Inside the front hub of a small cargo trike, two 6202 ball bearings sit with their facing sides 70 mm apart on a 15 mm through axle, and this part keeps their inner rings at that distance when the axle nuts are tightened. The nuts clamp with about 20 kN; the inner rings measure 21.4 mm outside, and the hub's bore between the bearings is 30 mm and turns around the part. Fifty are needed a year, and they sit dry behind sealed bearings.

The spacer must carry the whole clamp force, so that none of it passes through the balls. It touches the inner rings only: its outside is 21 mm, just under their 21.4 mm, and clears the turning hub by 4.5 mm all round. The bore of 15.5 mm slides over the axle without fitting it.

That leaves a wall of 2.75 mm. With chamfers inside and out, the bearing face at each end is still 123 mm², so 20 kN gives 162 MPa. Mild steel S235 takes that.

The length is the size that matters. A short spacer would let the nuts load the bearings sideways, so the piece is turned and drilled from bar and then faced to length. Over its full section of 158 mm², 20 kN shortens it by 20,000 × 70 / (158 × 210,000) = 0.04 mm. It is therefore faced 0.04 to 0.08 mm longer than the measured distance between the hub's bearing shoulders, which is 70 mm nominal and the length drawn. Chamfers of 0.3 mm keep burrs off the rings at all four edges. The bore has one at both ends, since drilling and facing would leave a burr on a sharp edge there.

The model, in build123d:

```python
"""Hub spacer."""

from build123d import *

SMALL_W = 11
HUB_HALF = 46
SPACER_D = 21
SPACER_BORES = (31.75, 15.5)


def turned(*corners):
    """Half the section of a turned piece, from its corners: diameter, z, and a chamfer where it has one; a negative size is a fillet."""
    with BuildSketch(Plane.XZ) as section:
        Polygon(*[(d / 2, z) for d, z, *_ in corners], align=None)
        for d, z, size in (c for c in corners if len(c) == 3):
            (chamfer if size > 0 else fillet)(section.vertices().sort_by_distance((d / 2, z, 0))[0], abs(size))
    return section.sketch


bore = SPACER_BORES[1]
outside = SPACER_D
length = 2 * (HUB_HALF - SMALL_W)

with BuildPart() as sleeve:
    revolve(turned((outside, 0, 0.3), (outside, length, 0.3), (bore, length, 0.3), (bore, 0, 0.3)), Axis.Z)

result = sleeve.part
```
